A nut to hold the propeller on a hired drone, changed in the field by people with no more than a 2 mm hex key. Measure from its seating face.

It screws on an M5 x 0.8 right-hand stud that reaches 6.5 mm into it, or 8.5 mm with the thinnest propeller. It presses on a washer 10 mm across. To pass the motor's peak of 0.24 N m by friction, the propeller must be clamped with at least 270 N.

The nut is the drone's highest point. The transport case leaves it 33 mm, and on the bench the drone stands upside down on its four nuts. It spins at up to 7,990 rpm, so it must be balanced. We need 2,000 a year.

For 270 N an M5 thread needs about 0.2 x 270 x 0.005 = 0.27 N m. Bare fingers can't be trusted for that on a smooth nut, so a 2.5 mm cross hole takes the hex key as a tommy bar. It goes right through, which keeps the nut balanced.

The nut is round and turned from 6061-T6 bar. It is 12 mm across, so it covers the washer, and 17 mm long, within the case's 33.

The thread is 8.8 mm deep, just more than the 8.5 mm that the stud can enter, so the nut never bottoms before it clamps. The drilling ends at 10.2 mm. The cross hole sits at 12.5 mm, and about 1 mm of metal stays between them. For that the drilling's floor must be flat, as drawn, so it is finished with a flat-bottomed drill: an ordinary 4.2 mm drill's point is 1.3 mm long and would break into the cross hole.

After a 4 mm straight barrel the side curves in to a flat tip, 2.5 mm across, on which the drone can stand on the bench.

The part in build123d (millimetres):

```python
"""Spinner nut."""

from build123d import *

LEAD_IN = 0.3
STUD_D = 5
NUT_D, NUT_LENGTH, NUT_BARREL, NUT_TIP_D = 12, 17, 4, 2.5
NUT_THREAD, NUT_DRILL, TOMMY_Z, TOMMY_D = 8.8, 10.2, 12.5, 2.5

r, c = NUT_D / 2, LEAD_IN
with BuildPart() as nut:
    with BuildSketch(Plane.XZ):
        with BuildLine():
            Polyline((NUT_TIP_D / 2, NUT_LENGTH), (0, NUT_LENGTH), (0, NUT_DRILL), (4.2 / 2, NUT_DRILL), (4.2 / 2, NUT_THREAD),
                     (STUD_D / 2, NUT_THREAD), (STUD_D / 2, 0), (r - c, 0), (r, c), (r, NUT_BARREL))  # M5
            TangentArc((r, NUT_BARREL), (NUT_TIP_D / 2, NUT_LENGTH), tangent=(0, 1))
        make_face()
    revolve()
    with Locations((0, 0, TOMMY_Z)):
        Cylinder(TOMMY_D / 2, 2 * NUT_D, rotation=(0, 90, 0), mode=Mode.SUBTRACT)

result = nut.part
```
